- Job: long side wall of a folding stove, and the outer skin of a duct that warms air for the flames.
- Datum: x from mid-length, h above the underside of the stove's tray.
- Below: the tray's side ends at h 40. A piano hinge 376 long joins the two on the inner face, pin at h 42.5, leaf up to h 55.
- Above: the lid's underside at h 224 rests on the wall and may bring a pot's 78 N.
- Ends: flanges of the end panels cover the outside from x ±200 outward; the panels' faces are at x ±224.
- Inside: a duct skin is welded on. Its full 10 mm depth runs from h 66.5 to 189.5 and x -164 to 164. Cold air must enter it low; it leaves through 154 mm² of holes at h 180.5, which should set the flow.
- A holding catch turns on an M3 screw at x 193, h 172.
- Needed: 2,000 a year. Hot on one face.

This can stay a flat sheet, because the hinge stiffens its lower edge and the duct skin its middle. Without bends it also folds flat. It is cut by laser from 1 mm titanium grade 2.

The sheet is 418 mm long, so it passes 9 mm behind each end flange and cannot swing outward. It runs from h 42, just clear of the tray, to h 224, where the lid bears on it.

Nine inlet slots of 20 x 4 mm sit at h 72.5, just above the duct's lower slope, so the air rises past nearly the whole hot skin. Together they open 690 mm², more than four times the outlet holes, which leaves the holes in charge of the flow. At a 36 mm pitch they spread the air over 308 mm of the duct and leave 16 mm of metal between slots.

A 3.2 mm hole takes the catch's screw. The corners are rounded to 2 mm for the hands that fold it.

CAD program (CadQuery, mm):

```python
"""Air wall."""

import cadquery as cq

T = 1
M3_HOLE = 3.2
HEIGHT = 225
WALL_L, WALL_H = 418, (42, HEIGHT - T)
INLET, INLET_H, INLET_GRID = (20, 4), 72.5, (36, 1, 9, 1)  # secondary air enters the wall low
CATCH_X = 193
CATCH_H = 172


def side_wall():
    low, high = WALL_H
    return (
        cq.Workplane("XY", origin=(0, low, 0))
        .box(WALL_L, high - low, T, centered=(True, False, False))
        .edges("|Z")
        .fillet(2)
    )


inlets = cq.Workplane("XY", origin=(0, INLET_H, 0)).rarray(*INLET_GRID).slot2D(*INLET).extrude(T)
catch = cq.Workplane("XY").moveTo(CATCH_X, CATCH_H).circle(M3_HOLE / 2).extrude(T)

wall = side_wall().cut(inlets).cut(catch)

result = wall
```
